The belt drives that move the cloth frame of an embroidery machine each need a short shaft for their toothed pulley. Three drives per machine, 180 shafts a year, all alike please.

Positions along the axis, in mm from the drive's centre line:
- ball bearings, bore 15, at 2.5 to 11.5 and 58.5 to 67.5;
- pulley, bore 15 with a 5 mm keyway, from 15 to 55, held endwise by a set screw in its hub, with a loose spacer ring between it and each bearing;
- motor coupling, bore 15 with a 5 mm keyway, from 76 to 96.

Two of the drives are linked by a cross shaft. A clamping sleeve, bore 15, joins it to one shaft at −30 and to the other at +95; these are the middles of the sleeves, where the shaft ends should lie.

The motor gives up to 9 N m, reversing at every stitch. Belt pull across the shaft reaches about 700 N.

Every part on this shaft has a 15 mm bore, so it can be plain ground bar with no steps: cut off, chamfered, and nothing turned on its diameter. Hardened shaft steel comes ground to size for the bearings and the clamping sleeves. Its skin is about 60 HRC, so it is parted with an abrasive wheel, and the chamfers and key seats are cut with carbide.

It runs from −30 to +95, 125 mm in all, which puts either end at the middle of a sleeve.

Two key seats, 5 wide and 3 deep, are milled in one line. The pulley's is 25 mm long and centred at 35, the middle of its bore. The coupling's is 16 mm long, from 77 to 93. At 9 N m the key force is 9,000/7.5 = 1,200 N, and on the shorter seat's 11 mm of straight flank that is 36 MPa.

The shaft without a motor leaves its second seat empty inside the sleeve, so one part serves all three. Belt pull between the bearings bends it with about 9.5 N m, some 40 MPa at the key seat.

The model, in FreeCAD:

```python
"""Pulley shaft."""

import FreeCAD as App
import Part
from FreeCAD import Vector

FRONT = Vector(0, -1, 0)
KEYWAYS = {14: (5, 3), 15: (5, 3), 19: (6, 3.5)}  # DIN 6885 by shaft: the key's size, and its depth in the shaft
BELT_T = 40
MOTOR_T = 122
PULLEY_KEY = 25
COUPLING_KEY = 16
COUPLING_T = MOTOR_T - 46
STUB_T = (-30, COUPLING_T + 19)
SHAFT_D = 15
EDGE = 0.3


def key(d, length, middle):
    """A key, or its seat, on the -y side of a shaft along z."""
    size, deep = KEYWAYS[d]
    r, y = size / 2, deep - d / 2
    low, high = middle - (length - size) / 2, middle + (length - size) / 2
    slot = Part.Wire([
        Part.LineSegment(Vector(r, y, low), Vector(r, y, high)).toShape(),
        Part.Arc(Vector(r, y, high), Vector(0, y, high + r), Vector(-r, y, high)).toShape(),
        Part.LineSegment(Vector(-r, y, high), Vector(-r, y, low)).toShape(),
        Part.Arc(Vector(-r, y, low), Vector(0, y, low - r), Vector(r, y, low)).toShape(),
    ])
    return Part.Face(slot).extrude(FRONT * size)


shaft = Part.makeCylinder(SHAFT_D / 2, STUB_T[1] - STUB_T[0], Vector(0, 0, STUB_T[0]))
shaft = shaft.makeChamfer(EDGE, [e for e in shaft.Edges if isinstance(e.Curve, Part.Circle)])
shaft = shaft.cut(key(SHAFT_D, PULLEY_KEY, BELT_T - 5))
shaft = shaft.cut(key(SHAFT_D, COUPLING_KEY, COUPLING_T + 9))

result = shaft
Part.show(result)
```
